Design the wall that parts the battery bay of a 1 m survey boat from the bay behind it. It must hold back water if either bay floods, about 2 kPa at its foot. 150 a year.

Its aft face is 540 mm from the stern. Positions are (y to port, z up) in mm, from the centreline and the boat's lowest point.

- The shell's inner face runs from about (0, 18) at the keel to (±236, 71), (±247, 156) and (±240, 173). It narrows going forward.
- Handle pockets intrude on both sides: undersides at z 173.4, inner walls at y ±167.4.
- The deck's underside is at z 237.7.
- M12 cable glands at (-125, 126), (-125, 149) and (-125, 172); an M12 vent at (90, 149); an M20 power gland at (125, 140).
- A drain at (0, 31) and a water sensor at (-28, 37), both in bushes with 16 mm stems.

One flat panel can follow the whole section, so I cut it by laser from 3 mm ABS, which bonds to the plastic shell.

The outline stays 0.15 mm inside hull, deck and pockets for the glue. The hull tapers, so at each point I take the tighter of the panel's two faces; otherwise the forward edge would foul. Upper corners are notched for the pockets, with a radius to match theirs.

Holes are 12.2 mm for the M12 stems, 20.5 mm for the power gland and 16.2 mm for the bushes. The drain hole's lower edge is nearly 5 mm above the panel's foot, which leaves a closed rim to bond.

Flooded, a strip 220 mm high under a mean 1.1 kPa sees about 6.7 N m per metre of width, or 4.4 MPa. That is low for ABS.

CAD program (OpenSCAD, mm):

```openscad
// Fore bulkhead. Lies flat, aft face down on z = 0: its x is the boat's y (to port), its y the boat's z (up).

$fn = 96;

SHEER = 156;  // the sheer is the bonded seam
PLAN_Y = 268.459;  // half-breadth over the fender at the bulkhead's fore face
PLAN_SLOPE = -0.08;  // of the fender's plan there
SHELL_IN = 18;
HULL_WALL = 3;  // sheets of 4 and 3 after drawing
DECK_WALL = 2.3;
HULL_LEAN = 8;  // degrees from upright at sides
DECK_LEAN = 25;
DEADRISE = 7.5;
KEEL_AFT = 26;
KEEL_R = 30;
CHINE_R = 10;
BOTTOM = [[0, KEEL_AFT, DEADRISE], [280, KEEL_AFT, DEADRISE], [400, 22, 9.5], [580, 12, 14], [740, 6, 21], [860, 4, 29], [905, 6, 32],
          [938, 19, 33], [978, 66, 30], [1018, 112, 24], [1060, 140, 14]];  // x, height of the keel, deadrise
DECK = 240;
BOND = 0.15;  // least glue line of the bonded pieces; the adhesive fills gaps and is run into a fillet
POCKET_BACK = 170;
POCKET_FLOOR = 176;
POCKET_WALL = 2.6;
POCKET_BACK_R = 6;
BUSH_HOLE = 16.2;
PANEL_T = 3;
FORE_BULKHEAD = 540;
// glands in the bulkheads: power to port, signals to starboard; and a membrane vent
DUCT_Y = 125;
DUCT_Z = [126, 149, 172];
POWER_Z = 140;
BREATHER_Y = 90;
// in the fore bulkhead (y, z), reached through the hatch: the fore bay's drain plug and the middle bay's water sensor
FORE_BUNG = [0, 31];
LEAK_AT = [-28, 37];
POCKET_PROUD = POCKET_WALL + BOND;
POCKET_SILL = POCKET_FLOOR - POCKET_WALL - BOND;

function rate(rows, i, k) = (rows[k + 1][i] - rows[k][i]) / (rows[k + 1][0] - rows[k][0]);

function slope(rows, i, k) =
    k == 0 ? rate(rows, i, 0) :
    k == len(rows) - 1 ? rate(rows, i, k - 1) :
    let (p = rate(rows, i, k - 1), q = rate(rows, i, k))
    p * q > 0 ? 2 * p * q / (p + q) : 0;

// Column i of the row at x, on curves through the given rows that never overshoot them.
function through(rows, x, i) =
    let (
        k = max([for (j = [0 : len(rows) - 2]) if (rows[j][0] <= max(x, 0)) j]),
        step = rows[k + 1][0] - rows[k][0],
        t = (x - rows[k][0]) / step
    )
    pow(1 - t, 2) * ((1 + 2 * t) * rows[k][i] + t * step * slope(rows, i, k))
    + t * t * ((3 - 2 * t) * rows[k + 1][i] + (t - 1) * step * slope(rows, i, k + 1));

function unit(v) = v / norm(v);

// Points of the arc that rounds the corner p between its neighbours.
function arc(before, p, after, r) =
    let (
        a = unit(before - p),
        b = unit(after - p),
        half_angle = acos(a * b) / 2,
        centre = p + unit(a + b) * r / sin(half_angle),
        start = p + a * r / tan(half_angle) - centre,
        from = atan2(start[1], start[0]),
        sweep = sign(cross(-a, b)) * (180 - 2 * half_angle),
        n = max(2, ceil(abs(sweep) * $fn / 360))
    )
    [for (i = [0 : n]) centre + r * [cos(from + sweep * i / n), sin(from + sweep * i / n)]];

function xy(c) = [c[0], c[1]];

// An outline from corners [x, y, radius].
module rounded(corners) {
    n = len(corners);
    polygon([
        for (i = [0 : n - 1])
            let (c = corners[i])
            each c[2] > 0
                ? arc(xy(corners[(i + n - 1) % n]), xy(c), xy(corners[(i + 1) % n]), c[2])
                : [xy(c)]
    ]);
}

function inset(lean, height, depth) = SHELL_IN + height * tan(lean) + depth / cos(lean);

// Of the hull below the sheer and of the deck above it, under the skin and its glue line.
function width(z) =
    PLAN_Y - norm([1, PLAN_SLOPE]) * inset(z > SHEER ? DECK_LEAN : HULL_LEAN, abs(z - SHEER),
                                           (z > SHEER ? DECK_WALL : HULL_WALL) + BOND);

function flank_z(x, y) = through(BOTTOM, x, 1) + abs(y) * tan(through(BOTTOM, x, 2));

// Height of the bottom's flank, depth under the outer skin.
function bottom_z(x, y, depth = 0) =
    flank_z(x, y)
    + depth * norm([1, tan(through(BOTTOM, x, 2)), flank_z(x + 0.5, y) - flank_z(x - 0.5, y)]);

faces = [FORE_BULKHEAD, FORE_BULKHEAD + PANEL_T];

function floor_z(y) = max([for (at = faces) bottom_z(at, y, HULL_WALL + BOND)]);

chine = floor_z(width(floor_z(width(SHEER))));
top = DECK - DECK_WALL - BOND;
notch_y = POCKET_BACK - POCKET_WALL - BOND;
notch_z = POCKET_SILL;
half = [
    [width(chine), chine, CHINE_R - HULL_WALL - BOND],
    [width(SHEER), SHEER, 0],
    [width(notch_z), notch_z, 0],
    [notch_y, notch_z, POCKET_BACK_R + POCKET_PROUD],
    [notch_y, top, 0]
];

linear_extrude(height = PANEL_T)
    difference() {
        rounded([
            [0, floor_z(0), KEEL_R],
            each half,
            for (i = [len(half) - 1 : -1 : 0]) [-half[i][0], half[i][1], half[i][2]]
        ]);
        for (z = DUCT_Z)
            translate([-DUCT_Y, z]) circle(d = 12.2);
        translate([BREATHER_Y, DUCT_Z[1]]) circle(d = 12.2);
        translate([DUCT_Y, POWER_Z]) circle(d = 20.5);
        for (at = [FORE_BUNG, LEAK_AT])
            translate(at) circle(d = BUSH_HOLE);
    }
```
